The table of a gear hobbing machine is turned by a worm and a bronze wheel, which set the spacing of every gear cut. Design the worm with its shaft. Lengths run along it from the table's axis.
- Wheel: 100 teeth, normal module 8, 800 mm working diameter, for a right-hand worm. The axes are square, 435 mm apart; one turn moves one tooth.
- Taper roller bearings, 50 × 90 × 21.75 mm, fill −242 to −220.25 and 220.25 to 242. The worm enters endwise through their 90 mm housings.
- At −405 it meets the drive shaft, in a coupling with 40 mm bore and 12 mm key that reaches to −347. A 40 mm lip seal runs at −333.
- Worst load: 12 kN along the rim of a 1,219 mm (48 in) blank, or 7.3 kN m at the table. This takes about 145 N m of drive.
- Oil bath, decades of use, 30 a year.

The wheel fixes most of the thread: one right-hand start of module 8 and, from the 435 mm centres, a 70 mm pitch diameter. The crests come to 86 mm, so the worm passes through the 90 mm housings with 2 mm to spare all round.

Thread and shaft are one piece. The thread's root is 50 mm, and a separate worm with a 40 mm bore and keyway would keep only 1.7 mm of wall there.

The table's torque becomes 7.3 / 0.4 = 18.3 kN of thrust. Shoulders of 60 mm at ±220.25 pass it to the taper bearings. Beside the thread the shaft narrows to 49 mm, just under the root, so the threading tool can run out. The 40 mm end serves both seal and coupling, and has a 36 mm key seat.

I chose 31CrMoV9, turned between centres and then nitrided. This gives hard flanks against the bronze with little distortion, so only the journals need grinding afterwards.

The part in CadQuery (millimetres):

```python
"""Index worm."""

import math
import cadquery as cq

WORM_LUG = (198, 250)
LEDGE_X = -325
INDEX_WHEEL, INDEX_WORM = (8, 100, 70, 800), (1, 70)  # normal module, teeth, face, working diameter; starts, pitch diameter
LARGE_WORM_L = 140
FLANK = math.tan(math.radians(20))
SHAFT_D = 40
KEYS = {40: (12, 8, 5, 3.3)}  # DIN 6885: wide, high, deep in shaft and in hub
ROLLER_BEARINGS = {30210: (50, 90, 21.75, 20, 17)}
SLIP = 0.02
HUB_SEAT = SHAFT_D - SLIP


def worm_section(module, starts, d):
    """Pitch and slope of the flanks, along the axis."""
    cos = math.sqrt(1 - (module * starts / d) ** 2)
    return math.pi * module / cos, FLANK / cos


def worm_thread(wheel, worm, long):
    """A right-hand worm about z = 0, with straight flanks of 20 degrees."""
    module, (starts, d) = wheel[0], worm
    step, slope = worm_section(module, starts, d)
    low, high = step / 4 - 1.25 * module * slope, step / 4 + 1.1 * module * slope
    root, tip = d / 2 - 1.25 * module, d / 2 + 1.1 * module
    helix = cq.Wire.makeHelix(step * starts, step * starts, d / 2)
    groove = (
        cq.Workplane("XZ")
        .polyline([(root, -low), (tip, -high), (tip, high), (root, low)])
        .close()
        .sweep(helix, isFrenet=True)
    )
    thread = (
        cq.Workplane("XY", origin=(0, 0, -long / 2))
        .circle(d / 2 + module)
        .extrude(long)
        .rotate((0, 0, 0), (0, 0, 1), 45)
    )
    reach = math.ceil(long / 2 / step)
    for k in range(-reach - starts, reach):
        thread = thread.cut(groove.translate((0, 0, (k + 0.5) * step)))
    return thread


MUFF_L, MUFF_AT = 116, LEDGE_X - 80

shoulder = WORM_LUG[1] - 8 - ROLLER_BEARINGS[30210][2]
end = WORM_LUG[1] - 6
edge, lead = 1, 0.5  # chamfer at both ends, lead-in at each shoulder

shaft = (
    cq.Workplane("XZ")
    .polyline([
        (0, MUFF_AT),
        (HUB_SEAT / 2 - edge, MUFF_AT),
        (HUB_SEAT / 2, MUFF_AT + edge),
        (HUB_SEAT / 2, -end),
        (25 - lead, -end),
        (25, -end + lead),
        (25, -shoulder),
        (30 - lead, -shoulder),
        (30, -shoulder + lead),
        (30, -125 - lead),
        (30 - lead, -125),
        (24.5, -125),
        (24.5, 125),
        (30 - lead, 125),
        (30, 125 + lead),
        (30, shoulder - lead),
        (30 - lead, shoulder),
        (25, shoulder),
        (25, end - edge),
        (25 - edge, end),
        (0, end),
    ])
    .close()
    .revolve(360, (0, 0, 0), (0, 1, 0))
)

wide, high, deep, _ = KEYS[SHAFT_D]
key_seat = (
    cq.Workplane("YZ", origin=(SHAFT_D / 2 - deep, 0, MUFF_AT + MUFF_L / 4))
    .slot2D(36, wide, 90)
    .extrude(high)
)

worm = worm_thread(INDEX_WHEEL, INDEX_WORM, LARGE_WORM_L).union(shaft).cut(key_seat)

result = worm
```
